Three of these sit on the square spindle of each spice mill, 300,000 a year in all: one under a retaining clip and one at each end of a spring. The square is 4.5 mm across flats with its corners on a 5.45 mm circle, and the washer must turn with it. The clip is 9 mm across, and the spring is 8.4 outside and 6.8 inside. Two of the washers rub on plastic bush flanges 10.3 mm across, which lie flush in 10.9 mm recesses of a hub that must not be touched. The clip passes on up to 330 N. Dry salt and pepper surround them.

One washer serves all three places, so one die makes them all. It is 304 stainless strip, 0.5 mm thick, because of the salt. At 10.3 mm across it covers the bush's flange and the whole spring, yet is narrower than the 10.9 mm recess and so stays off the hub.

The square hole is 4.7 mm, 0.1 clear on each flat. Its corners are rounded to R0.9, which still clears the shaft's corners and spares the punch sharp edges. As the washer turns with the shaft, the spring's ends don't rub. Hole and outline are stamped in one stroke of a compound die, and tumbling takes off the burr that would scrape the bushes.

CAD program (FreeCAD, mm):

```python
"""Seat washer."""

import FreeCAD as App
import Part
from FreeCAD import Vector

WASHER_D, WASHER_T = 10.3, 0.5
KEY_W, KEY_FILLET = 4.7, 0.9  # square hole: width and corner radius

key = Part.makeBox(KEY_W, KEY_W, WASHER_T, Vector(-KEY_W / 2, -KEY_W / 2, 0))
vertical_edges = [
    e for e in key.Edges
    if abs(e.Vertexes[0].Z - e.Vertexes[1].Z) > WASHER_T / 2
]
key = key.makeFillet(KEY_FILLET, vertical_edges)

result = Part.makeCylinder(WASHER_D / 2, WASHER_T).cut(key)
Part.show(result)
```
